Please design the double-acting piston for a gripper cylinder, 2,000 a year. Heights count from the cylinder's floor.

The bore is 22 mm and the cover's face lies at 9.5 mm, with a dish 16 mm across and 2.3 mm deep in it. The stroke is 5 mm, and the piston itself is the stop at both ends. Air must reach its face at either stop. Upper air enters through the dish. Lower air enters through a window in the bore wall, from the floor up to 1 mm; the seal may not cross it.

A guide ring 11.05 mm across stands 1 mm above the floor. The steel stem through it is 6.47 mm across and guided by that ring. With the piston down, its end lies at 4.2 mm; it has an M3 thread 6.5 mm deep. The two chambers must stay apart at the stem.

Pressure reaches 8 bar: 304 N down, 278 N up.

All faces are round about one axis, so it is turned from 6061-T6 in two chuckings. The stem guides it; at 21.7 mm the rim stays off the bore and only the seal touches.

The rim's top is at 4.5 mm, which leaves exactly 5 mm to the cover. Below it a hub, 15 mm across and 0.3 mm high, stops on the floor and leaves a ring-shaped gap for the air.

The groove is 18.9 mm across and 2.1 mm wide, for a four-lobed ring of 1.78 mm cord at 13 % squeeze. Its lower face sits at 1.05 mm, just above the window.

A recess 11.5 x 1.2 mm clears the guide ring. Above it, an unbroken 6.5 mm seat, 3 mm deep, centres the stem and holds the sealant that parts the chambers. A countersunk M3 screw carries the load. Its head needs depth, so a 12 mm crown rises to 6.5 mm, and clears the dish by 0.3 mm.

The part in CadQuery (millimetres):

```python
"""Piston; its heights count from the underside of its hub, which is the cylinder's floor with the piston down.
HEIGHT, DECK_Z and FLOOR_Z are the housing's, from its jaw-side face."""

import cadquery as cq

EDGE = 0.3  # broken edges and lead-ins
PISTON_STROKE = 5
HEIGHT = 30
RECESS_DEPTH = 4
DECK_Z = HEIGHT - RECESS_DEPTH
BORE_D, FLOOR_Z = 22, 16.5  # H8, honed; nothing opens into it where the piston seal enters or runs
STEM_D = 6.5
BUSH_D = 11
M3_CLEAR = 3.4
PISTON_D = BORE_D - 0.3  # the stem carries it, and only its seal touches the bore
HUB_D, HUB_HEIGHT = 15, 0.3  # the stop on the bore's floor
RIM_TOP = DECK_Z - PISTON_STROKE - FLOOR_Z  # the stop on the cover
CROWN_D, PISTON_HEIGHT = 12, 6.5
PISTON_GROOVE_D, PISTON_GROOVE_WIDTH, PISTON_GROOVE_Z = 18.9, 2.1, 2.1
BUSH_ROOM_D, BUSH_ROOM_DEPTH = BUSH_D + 0.5, 1.2
STEM_SEAT_Z = BUSH_ROOM_DEPTH + 3  # floor of an unbroken H7 seat
PISTON_SINK_D = 6.8

hub = cq.Workplane("XY").circle(HUB_D / 2).extrude(HUB_HEIGHT)
crown = cq.Workplane("XY").circle(CROWN_D / 2).extrude(PISTON_HEIGHT).faces(">Z").edges().chamfer(EDGE)
groove = (
    cq.Workplane("XY", origin=(0, 0, PISTON_GROOVE_Z))
    .circle(BORE_D / 2)
    .circle(PISTON_GROOVE_D / 2)
    .extrude(PISTON_GROOVE_WIDTH / 2, both=True)
)

piston = (
    cq.Workplane("XY", origin=(0, 0, HUB_HEIGHT))
    .circle(PISTON_D / 2)
    .extrude(RIM_TOP - HUB_HEIGHT)
    .edges("%CIRCLE")
    .chamfer(EDGE)
    .union(hub)
    .union(crown)
    .cut(groove)
)
piston = piston.faces("<Z").workplane().hole(BUSH_ROOM_D, BUSH_ROOM_DEPTH)
piston = (
    piston.faces("<Z")
    .workplane(offset=-BUSH_ROOM_DEPTH)
    .cskHole(STEM_D, STEM_D + 2 * EDGE, 90, STEM_SEAT_Z - BUSH_ROOM_DEPTH)
)
piston = piston.faces(">Z").workplane().cskHole(M3_CLEAR, PISTON_SINK_D, 90)

result = piston
```
